The lid over a survey boat's battery lifts off by hand for every pack change. Closed, it must run on flush from the foredeck and keep out rain and waves.

Datum: the opening's forward edge, on the centreline, at the height of the level side seam. The deck's outside passes through these half-section points (y, z), fair in between:

- x = 0: (182, 0), (176, 17), (170, 26), (94, 28), (78, 29)
- x = 92: (221, 0), (213, 24), (203, 40), (146, 46), (118, 51)
- x = 222: (261, 0), (254, 26), (237, 52), (178, 60), (143, 68)
- x = 353: (287, 0), (280, 27), (258, 61), (198, 67), (158, 75)

From the second point of each section inward, the corners are then rounded to 15, 11, 30 and 30 mm. A flat facet on each side of the deck's nose also takes up to 5 mm off the lid's forward corners. To starboard it runs through (x, y, z) = (-91, 0, 2), (3, 175, 20) and (-78, 174, -91); port mirrors it.

A 3 mm foam seal lies on a seat 4.1 mm inside that surface and wants squeezing by about a third. In all it pushes back with 530 N. Four latches pull on keeper plates at x = 73 and 301 on both sides, 13 mm up the wall from the seam. Each plate has two 3 mm rivets, 26 mm apart. Separate ribs stiffen the ends. It lives in full sun. We need 100 a year.

Flush with the deck means that the outside is the face that counts. I form the lid from ASA sheet in a hollow tool, so its outside takes the tool's shape and the wall's scatter falls inside. ASA stands the sun, and one forming tool suits 100 a year.

The wall is nominally 2 mm. From a seat at 4.1 mm that leaves 2.1 mm for the 3 mm seal, a squeeze of 30 per cent. A thicker wall would crush the seal and add weight to a part lifted by hand.

All four edges stand 0.6 mm inside the opening, so the lid drops in without rubbing. It is sawn square at the ends and level along the seam, which needs no contour trimming.

Eight 3.2 mm holes take the keepers' rivets. Each latch carries 530 / 4 = 133 N, or about 66 N a rivet.

The model, in CadQuery:

```python
"""Battery lid, in the boat's axes: x runs aft, y to starboard, z up. The brief's datum lies at x = 218, y = 0, z = 317."""

import math
import cadquery as cq

BEAM, SHOULDER_X, SHOULDER_Y, BOW_FULLNESS = 325, 140, 174, 2.5  # the gunwale in plan, half widths
STEP_X = 840
GUNWALE_Z = 226
BAND_DRAFT = 1.2
SIDE_LINES = [(40, 0.36, 280), (221, 0.34, 334), (350, 0.31, 342), (570, 0.26, 344), (715, 0.21, 346), (840, 0.136, 349), (870, 0.12, 349)]  # x; lean of the foredeck's side; its top
BEVEL_LEAN = 0.65  # of the bevel between side and top
TOP_LINES = [  # x; crown height, half width; its foot y, z; fall of the shoulder
    (40, 292.6, 24, 40, 291.1, 0.02), (218, 346, 78, 94, 344.5, 0.02), (238, 352, 87, 106, 349.8, 0.04), (310, 368, 118, 146, 363, 0.11), (440, 385, 143, 178, 377, 0.13),
    (571, 392, 158, 198, 384, 0.1), (870, 392, 158, 198, 384, 0.1)]
HOOD_RADII = (0, 15, 15, 11, 30, 30)
LID_X0, LID_X1 = TOP_LINES[1][0], TOP_LINES[-2][0]
CROWN_Z = TOP_LINES[-1][1]
NOSE_FACET = [(127, 0, 319), (221, 175, 337), (SHOULDER_X, SHOULDER_Y, GUNWALE_Z)]
LID_Z = 317
LID_WALL = 2
LID_GAP = 0.6
LATCH_X = (291, 519)
RIVET_D = 3
RIVET_PITCH = 26
KEEPER_RIVET_Y = 13
KEEPER_T = 2
UP = (0, 0, 1)
SIDES = (-1, 1)  # port, starboard

LEAN = math.tan(math.radians(BAND_DRAFT))


def fair(rows, x):
    """The row at x, on curves that pass through the given rows and never overshoot them."""
    rates = [[(v - u) / (b[0] - a[0]) for u, v in zip(a, b)] for a, b in zip(rows, rows[1:])]
    slopes = [rates[0], *([2 * p * q / (p + q) if p * q > 0 else 0 for p, q in zip(a, b)] for a, b in zip(rates, rates[1:])), rates[-1]]
    k = min(max(sum(row[0] <= x for row in rows) - 1, 0), len(rows) - 2)
    h = rows[k + 1][0] - rows[k][0]
    t = (x - rows[k][0]) / h
    return [(1 + 2 * t) * (1 - t) ** 2 * a + t * (1 - t) ** 2 * h * p + t * t * (3 - 2 * t) * b + t * t * (t - 1) * h * q
            for a, b, p, q in zip(rows[k], rows[k + 1], slopes[k], slopes[k + 1])][1:]


def steps(a, b, count):
    return [a + (b - a) * k / count for k in range(count + 1)]


def gunwale(x):
    """Half width of the decks' skirt at x."""
    run = max(STEP_X - x, 0) / (STEP_X - SHOULDER_X)
    return BEAM - (BEAM - SHOULDER_Y) * run**BOW_FULLNESS


def hood_section(x):
    (lean, top), (crown_z, crown_y, foot_y, foot_z, fall) = fair(SIDE_LINES, x), fair(TOP_LINES, x)
    edge = gunwale(x) - lean * (top - GUNWALE_Z)
    rise = (foot_z - fall * (edge - foot_y) - top) / (1 - fall * BEVEL_LEAN)
    return [(gunwale(x) + 70 * LEAN, GUNWALE_Z - 70), (gunwale(x), GUNWALE_Z), (edge, top), (edge - rise * BEVEL_LEAN, top + rise), (foot_y, foot_z), (crown_y, crown_z)]


def inside(section, x, inset):
    """The half section at x of the surface that lies inset inside the one that section() describes."""
    here, ahead, behind = section(x), section(x - 0.5), section(x + 0.5)
    ring = [(-here[0][0], here[0][1]), *here, (-here[-1][0], here[-1][1])]
    normals = [cq.Vector(b[1] - a[1], a[0] - b[0]).normalized() for a, b in zip(ring, ring[1:])]
    points = []
    for p, a, b, m, n in zip(here, ahead, behind, normals, normals[1:]):
        u, v = (inset * math.hypot(1, way.dot(cq.Vector(b) - cq.Vector(a))) for way in (m, n))
        turn = m.x * n.y - m.y * n.x
        points.append((p[0] - (u * n.y - v * m.y) / turn, p[1] - (v * m.x - u * n.x) / turn))
    return points


def whole(half):
    return [*half, *((-y, z) for y, z in reversed(half))]


def station(section, x, radii, inset=0):
    """The section at x as a wire with round corners."""
    points = [cq.Vector(x, y, z) for y, z in whole(inside(section, x, inset))]
    arcs = []
    for before, corner, after, radius in zip(points[-1:] + points, points, points[1:] + points[:1], radii + radii[::-1]):
        u, v = (before - corner).normalized(), (after - corner).normalized()
        half = u.getAngle(v) / 2
        r = radius and radius + math.copysign(1, u.cross(v).x) * inset
        arcs.append((corner + u * (r / math.tan(half)), corner + (u + v).normalized() * (r / math.sin(half) - r), corner + v * (r / math.tan(half))))
    edges = []
    for arc, following in zip(arcs, arcs[1:] + arcs[:1]):
        if arc[0] != arc[2]:
            edges.append(cq.Edge.makeThreePointArc(*arc))
        edges.append(cq.Edge.makeLine(arc[2], following[0]))
    return cq.Wire.assembleEdges(edges)


def side_point(x, z):
    return cq.Vector(x, gunwale(x) - fair(SIDE_LINES, x)[0] * (z - GUNWALE_Z), z)


def on_side(x, z, side):
    """A place on the foredeck's side: z outward, y up the wall."""
    here = side_point(x, z)
    normal = (side_point(x, z + 1) - here).cross(side_point(x + 0.5, z) - side_point(x - 0.5, z))
    normal = cq.Vector(normal.x, side * normal.y, normal.z)
    return cq.Plane(origin=(x, side * here.y, z), xDir=cq.Vector(UP).cross(normal), normal=normal)


LATCHES = [on_side(x, LID_Z, side) for side in SIDES for x in LATCH_X]


def hood(inset):
    """Foredeck and battery lid as one solid, open to both ends and running on below the skirt."""
    stations = [station(hood_section, x, HOOD_RADII, inset) for x in steps(TOP_LINES[0][0], TOP_LINES[-1][0], 25)]
    return cq.Workplane(obj=cq.Solid.makeLoft(stations))


def faceted_hood(inset):
    a, b, c = (cq.Vector(p) for p in NOSE_FACET)
    waste = (
        cq.Workplane(cq.Plane(origin=a, normal=(b - a).cross(c - a)))
        .workplane(offset=-inset)
        .rect(2000, 2000)
        .extrude(1000)
    )
    return hood(inset).cut(waste).cut(waste.mirror("XZ"))


# What lies over the lid's seam
lid_room = cq.Workplane("XY", origin=(LID_X0 + LID_GAP, -BEAM - 20, LID_Z + LID_GAP)).box(
    LID_X1 - LID_X0 - 2 * LID_GAP, 2 * (BEAM + 20), CROWN_Z + 20 - LID_Z - LID_GAP, centered=False
)

lid = faceted_hood(0).intersect(lid_room).cut(faceted_hood(LID_WALL))

for latch in LATCHES:
    drills = (
        cq.Workplane(latch)
        .workplane(offset=KEEPER_T - 7)
        .pushPoints([(i * RIVET_PITCH / 2, KEEPER_RIVET_Y) for i in SIDES])
        .circle((RIVET_D + 0.2) / 2)
        .extrude(7 + 1)
    )
    lid = lid.cut(drills)

result = lid
```
